The power switch of a small quadcopter sits on a circuit board deep inside the body. A finger on the craft's back must work it.

All heights are from the top of the switch's plunger, on its axis.

- The plunger is 2 mm across, needs 1.6 N and travels 0.25 mm.
- The back's outer face is 28 mm up and falls 5° toward the tail.
- A collar in the back guides the part. Its bore is 10.3 mm at the lower end, 20.5 mm up, and narrows slightly upward. Outside it is 12 mm across.
- At the collar's rear is a keyway 1.5 mm wide, from its lower end to 22.3 mm up, reaching 6.7 mm from the axis.
- The part goes in from inside and must not fall out.
- No mix of tolerances may hold the switch down.
- It shows a power sign, the right way round.
- 100,000 are needed each year.

The finger is 28 mm from the switch, so this is a cap with a long stem, moulded in one piece of ABS.

The cap is 10 mm across at its foot, with the same slight taper as the collar, which leaves 0.15 mm of play a side. Its top follows the 5 degree slope and stands about 0.3 mm proud. The power sign is sunk 0.25 mm, and a 1.2 mm key at the rear keeps it straight.

A flange of 11.8 mm cannot pass the 10.3 mm bore. Its top lies 0.5 mm below the collar, twice the switch's travel, so a long stem or a high board lifts the cap a little instead of pressing the switch.

The cap is cored, to 1.1 mm at the sides and 1.7 mm at the top, to keep sink marks off it. The stem is three ribs that meet on the axis and run from the cap down to the plunger. There they reach 1.4 mm from the axis, still wider than the plunger. At the cap they reach its sides, so an off-centre press does not bend the stem.

The ribs are thin for the sign's sake. Behind the 1.7 mm top, about 1 mm, 60% of the top, is the most that leaves no sink mark. A round stem of 3.4 mm would be over three times that, and even two crossed ribs of 1 mm make 1.4 mm where they cross. Three ribs of 0.85 mm make 1 mm where they meet. They thin to 0.5 mm at the plunger, which lets them out of the mould.

The model, in FreeCAD:

```python
"""Button. The cap with its power sign, a flange with a key, and the stem down to the switch. Z runs up from the soles of the craft's feet, so the plunger's top lies at z = 35.5; Y runs toward the tail."""

import math
import FreeCAD as App
import Part
from FreeCAD import Vector

WALL = 1.1
DRAFT = 1
RIB_DRAFT = 0.6
BUTTON_Z = 63.8
BUTTON_D = 10
BUTTON_TILT = 5
COLLAR_Z = 56
FLANGE_PLAY = 0.5  # over the flange, so that no stack of tolerances holds the switch down
FLANGE_D, FLANGE_T, FLANGE_Z = BUTTON_D + 1.8, 1, COLLAR_Z - FLANGE_PLAY
FLIGHT_Z = 32
FLIGHT_T = 1
SWITCH_SIZE = (4.2, 3.2, 1.7)
PLUNGER_H = 0.8


def profile(z, u0, u1, v0, v1):
    """A rectangular wire, square to the z axis at that level."""
    return Part.makePolygon([Vector(u0, v0, z), Vector(u1, v0, z), Vector(u1, v1, z), Vector(u0, v1, z), Vector(u0, v0, z)])


def pin(diameter, start, end, draft=RIB_DRAFT):
    """A round boss or core pin along the z axis, of that diameter at its start."""
    length = abs(end - start)
    way = Vector(0, 0, 1 if end > start else -1)
    return Part.makeCone(diameter / 2, diameter / 2 - length * slope(draft), length, Vector(0, 0, start), way)


def slope(angle):
    return math.tan(math.radians(angle))


top = App.Placement(Vector(0, 0, BUTTON_Z), App.Rotation(Vector(1, 0, 0), -BUTTON_TILT))
above = Part.makeBox(20, 20, 5, Vector(-10, -10, 0)).transformed(top.toMatrix())
part = pin(BUTTON_D, FLANGE_Z, BUTTON_Z + 1).cut(above)
part = part.makeFillet(0.3, [e for e in part.Edges if e.CenterOfMass.z > BUTTON_Z - 1])

# Power sign: an open ring and a bar
depth, width = 0.25, 0.7
floor, up = Vector(0, 0, -depth), Vector(0, 0, 1)
ring = Part.makeCylinder(2.7 + width / 2, depth, floor, up, 300)
ring = ring.cut(Part.makeCylinder(2.7 - width / 2, depth, floor, up))
ring = ring.rotated(Vector(0, 0, 0), up, -60)
r = width / 2
y0, y1 = -1.5 - 3.6 / 2 + r, -1.5 + 3.6 / 2 - r
bar = Part.Wire([
    Part.LineSegment(Vector(r, y0, 0), Vector(r, y1, 0)).toShape(),
    Part.Arc(Vector(r, y1, 0), Vector(0, y1 + r, 0), Vector(-r, y1, 0)).toShape(),
    Part.LineSegment(Vector(-r, y1, 0), Vector(-r, y0, 0)).toShape(),
    Part.Arc(Vector(-r, y0, 0), Vector(0, y0 - r, 0), Vector(r, y0, 0)).toShape(),
])
bar = Part.Face(bar).extrude(floor)
for sign in (ring, bar):
    part = part.cut(sign.transformed(top.toMatrix()))

# Flange, key and the stem: three ribs that meet in 1 mm under the cap, so that the sign shows no sink mark
low, tip = FLANGE_Z - FLANGE_T, FLIGHT_Z + FLIGHT_T + SWITCH_SIZE[2] + PLUNGER_H
key = Part.makeBox(1.2, 1.6, COLLAR_Z + 1.2 - FLANGE_Z, Vector(-0.6, BUTTON_D / 2 - 0.8, FLANGE_Z))
part = part.multiFuse([pin(FLANGE_D, FLANGE_Z, low), key]).removeSplitter()
part = part.cut(pin(BUTTON_D - 2 * WALL, low, BUTTON_Z - 1.7, DRAFT))
rib = Part.makeLoft([profile(z, -0.1, reach, -thick / 2, thick / 2) for z, reach, thick in ((BUTTON_Z - 1.5, 4.3, 0.85), (low, 4.2, 0.75), (tip, 1.4, 0.5))], True, True)
part = part.multiFuse([rib.rotated(Vector(0, 0, 0), up, angle) for angle in (-90, 30, 150)]).removeSplitter()

result = part
Part.show(result)
```
